- What guests see of a robot waitress's left arm: the outer half of its cover, from the shoulder to the wrist. It should read as a human arm, bent at the elbow.
- Datum: the shoulder's centre. x is forward, y outward, z up along the upper arm.
- It meets the inner half at y = 0, and the two are joined for good over a backing strip inside the seam.
- An 88 mm round collar meets the inner half at the shoulder, so the arm must be longer than that from front to back there.
- Wrist: a round hand, 86 mm outside, starts at x = 200, z = −278.
- Inside runs a 20 mm steel tube, down to z = −256 and then forward, with a cable beside it. The tube carries the tray.
- Load: knocks and wiping only. No more than 90 mm outward.
- 150 a year.

With the tube taking the tray's load, this is a skin. I form it from 4 mm ABS sheet over a simple tool, which thins it to a wall of about 2.5 mm, rout the edge and paint it. An injection mould for so large a shell wouldn't pay at 150 a year.

Splitting the arm at y = 0 makes the half an open dish, at most 44 mm deep. The sheet still stretches by about half: round the wrist 86 mm of it becomes 135, 1.57 times, and 4 mm thins to 2.5. Where the section is squarer, at the shoulder, its sides lean away from the seam to let the shell leave the tool.

The shoulder is 108 mm from front to back, which leaves 10 mm round the collar, and closes over the top as a barrel. The arm slims to 82 mm above the elbow, swells to 88 just past it and ends as an 86 mm half circle, flush with the hand. The edge stops just short of y = 0, to leave half of a 0.15 mm gap for adhesive. There are no holes: nothing is fixed through the visible side.

CAD program (build123d, mm):

```python
"""Left arm outer."""

import math
from functools import cache
from build123d import *

WALL = 2.5
RIM_GAP = 0.15
DRAFT, ROUND_ENOUGH = 0.06, 2.3
ARM_RINGS = 48
ARM_SPLAY, UPPER_ARM, ELBOW_R, FOREARM, WRIST_R = 7, 278, 54, 200, 43
ARM = [(0, 38, 54, 3), (30, 38, 53, 3), (120, 38, 46, 2.6), (205, 37, 41, 2.3), (266, 42, 43, 2.2), (340, 44, 44, 2.1),
       (425, WRIST_R, WRIST_R, 2), (485, WRIST_R, WRIST_R, 2)]
ARM_HOLE, ARM_HOLE_DEPTH = 79, 32


def eased(rows):
    """The row at a fraction of the way along a smooth curve that passes through all rows and never overshoots."""
    steps = [math.hypot(b[0] - a[0], max(abs(v - u) for u, v in zip(a[1:-1], b[1:-1]))) for a, b in zip(rows, rows[1:])]
    rates = [[(v - u) / h for u, v in zip(a, b)] for a, b, h in zip(rows, rows[1:], steps)]
    inner = [[2 * p * q / (p + q) if p * q > 0 else 0 for p, q in zip(a, b)] for a, b in zip(rates, rates[1:])]
    slopes = [rates[0], *inner, rates[-1]]

    def row(f):
        s, k = f * sum(steps), 0
        while k < len(steps) - 1 and s > steps[k]:
            s, k = s - steps[k], k + 1
        t, h = s / steps[k], steps[k]
        return [(1 + 2 * t) * (1 - t) ** 2 * a + t * (1 - t) ** 2 * h * p + t * t * (3 - 2 * t) * b + t * t * (t - 1) * h * q
                for a, b, p, q in zip(rows[k], rows[k + 1], slopes[k], slopes[k + 1])]
    return row


def oval(turn, fullness):
    """A point of the unit superellipse; the fuller ones fall away from the parting, for draft."""
    c, s = math.cos(turn), math.sin(turn)
    r = (abs(c) ** fullness + abs(s) ** fullness) ** (-1 / fullness) * (1 - DRAFT * max(fullness - ROUND_ENOUGH, 0) * abs(s) * c * c)
    return r * c, r * s


arm_row = eased(ARM)


def arm_surface(f, turn):
    """An arm about its shoulder: a barrel on top, then down -z, round the elbow and forward along +x."""
    _, width, barrel, fullness = ARM[0]
    crown = barrel * math.radians(86)
    run = -crown + f * (crown + ARM[-1][0])
    if run < 0:
        rise = math.sin(-run / barrel)
        s, half, depth = -barrel * rise, width * (1 - rise ** fullness) ** (1 / fullness), barrel * math.cos(run / barrel)
    else:
        s, half, depth, fullness = arm_row(run / ARM[-1][0])
    straight = UPPER_ARM - ELBOW_R
    bend = min(max(s - straight, 0) / ELBOW_R, math.pi / 2)
    centre = Vector(ELBOW_R * (1 - math.cos(bend)) + max(s - straight - ELBOW_R * math.pi / 2, 0), 0, -min(s, straight) - ELBOW_R * math.sin(bend))
    u, v = oval(turn, fullness)
    return centre - Vector(math.cos(bend), 0, math.sin(bend)) * depth * u + Vector(0, half * v, 0)


def outward(surface, f, turn):
    round_it = surface(f, turn + 1e-3) - surface(f, turn - 1e-3)
    return round_it.cross(surface(f + 1e-4, turn) - surface(f - 1e-4, turn)).normalized()


def sunk(surface, f, turn, depth):
    """The point that lies depth under a surface."""
    return surface(f, turn) - outward(surface, f, turn) * depth


@cache
def half_body(surface, rings, side, depth=0.0, past=0.0):
    """The solid under a surface, on one side of the parting y = 0. depth: how far under it; past: how far beyond the parting."""
    wires, spots = [], 18
    for ring in range(rings):
        f = ring / (rings - 1)
        points = [sunk(surface, f, side * k * math.pi / spots, depth) for k in range(spots + 1)]
        if f == 0:
            points = [Vector(p.X, p.Y, points[0].Z) for p in points]
        beyond = [p - Vector(0, side * past, 0) for p in (points[-1], points[0])] if past else []
        corners = [points[-1], *beyond, points[0]]
        arc = Edge.make_spline(points, parameters=list(range(spots + 1)))
        wires.append(Wire([arc, *(Edge.make_line(a, b) for a, b in zip(corners, corners[1:]))]))
    return Solid.make_loft(wires)


def facing(side, y=0.0, x=0.0, z=0.0):
    """The plane at y that looks outward (1) or inward (-1), with its second axis upright."""
    return Plane((x, y, z), x_dir=(-side, 0, 0), z_dir=(0, side, 0))


def keep_side(side):
    """Trims a shell short of the parting, by half the bond line between two rims."""
    split(bisect_by=facing(side, side * RIM_GAP / 2))


def bore_along(plane, d, depth=12):
    """A cutter for a hole through a shell."""
    return Solid.make_cylinder(d / 2, depth, plane.offset(-depth / 2))


def arm_form(side, depth):
    return half_body(arm_surface, ARM_RINGS, side, depth, 2 * bool(depth))


ARM_HOLE_Z = ARM_HOLE_DEPTH * math.tan(math.radians(ARM_SPLAY))


@cache
def arm_half(side, inner):
    with BuildPart() as shell:
        add(arm_form(side, 0))
        split(bisect_by=Plane.YZ.offset(FOREARM), keep=Keep.BOTTOM)
        keep_side(side)
        add(arm_form(side, WALL), mode=Mode.SUBTRACT)
        if inner:
            add(bore_along(facing(side, z=ARM_HOLE_Z), ARM_HOLE, 120), mode=Mode.SUBTRACT)
    return shell.part


result = arm_half(1, False)
```
